The power board of a crop-spraying drone carries up to 540 A and must stay dry. This part is the lower half of its case, and holds the board above a metal plate.

Dimensions are from the middle of the board's underside, z up:

- Board: 120 × 190 × 3.5 mm, with 30 mm cut off each corner. Solder tails stand 1 mm below it.
- Six M3 screws pass down through the board at (±52, ±42) and (0, ±88), into nuts in the plate.
- Plate's top face: z = −15.
- The cover rests on the board. Its skirt runs 2 mm outside the board's edge, down to z = −0.5.
- Six connectors lie on the board's top face, z = 3.5, and stand 5 mm out over its edge, through notches in the skirt.
- The closed case is lowered through a 140 × 204 mm hatch.
- It must insulate. Vibration, mist, 0 to 40 °C outside.
- 100 a year.

A hundred a year does not pay for a mould, and PA12 printed from powder insulates and needs no tooling. That also lets floor, wall and legs be one piece.

The floor lies 4 mm under the board, clear of the 1 mm solder tails. Floor and walls are 1.2 mm thick. The wall stands 0.4 mm off the board's edge, so its outside is 1.6 mm out and leaves 0.4 mm to the cover's skirt. Its rim stops 0.2 mm below the board's top face, so that it passes under the connectors that stand out over the board's edge.

Six 7 mm posts rise to the board's underside and run on through the floor to the plate, 15 mm below. Each has a 3.4 mm hole for its screw. The screws do squeeze nylon here, but they carry only a board and its leads.

The model, in build123d:

```python
"""Board tray. Stands on the bottom plate by six legs, and reaches up to the board's top face."""

from build123d import *

DOWN = (Align.CENTER, Align.CENTER, Align.MAX)
CLEAR = {3: 3.4, 4: 4.5, 5: 5.5, 6: 6.6, 8: 9}  # clearance holes, by thread
BOARD_W = 120
BOARD_L = 190
BOARD_T = 3.5
BOARD_CORNER = 30
BOARD_LIFT = 15
BOARD_HOLES = [(x, y) for x in (-52, 52) for y in (-42, 42)] + [(0, -88), (0, 88)]
CASE_WALL = 1.2
CASE_GAP = 0.4
CASE_UNDER = 4
CASE_BOSS_D = 9


def half_section(points, rounds=(), plane=Plane.XZ):
    """A closed outline to revolve or extrude; rounds: (index of a corner, radius)."""
    with BuildSketch(plane) as section:
        with BuildLine():
            Polyline(*points, close=True)
        make_face()
        for k, radius in rounds:
            fillet(section.vertices().sort_by_distance((*points[k], 0))[0], radius)
    return section.sketch


def board_outline():
    w, l = BOARD_W / 2, BOARD_L / 2
    half = [(w - BOARD_CORNER, -l), (w, BOARD_CORNER - l), (w, l - BOARD_CORNER), (w - BOARD_CORNER, l)]
    return half + [(-x, y) for x, y in half[::-1]]


def case_outline(grow):
    with BuildSketch() as outline:
        add(half_section(board_outline(), plane=Plane.XY))
        offset(amount=grow)
    return outline.sketch


with BuildPart() as tray:
    extrude(case_outline(CASE_GAP + CASE_WALL).moved(Pos(0, 0, -CASE_UNDER - CASE_WALL)), CASE_UNDER + CASE_WALL + BOARD_T - 0.2)
    extrude(case_outline(CASE_GAP).moved(Pos(0, 0, -CASE_UNDER)), BOARD_LIFT, mode=Mode.SUBTRACT)
    with Locations(*BOARD_HOLES):
        Cylinder(CASE_BOSS_D / 2 - 1, BOARD_LIFT, align=DOWN)
        Hole(CLEAR[3] / 2)

result = tray.part
```
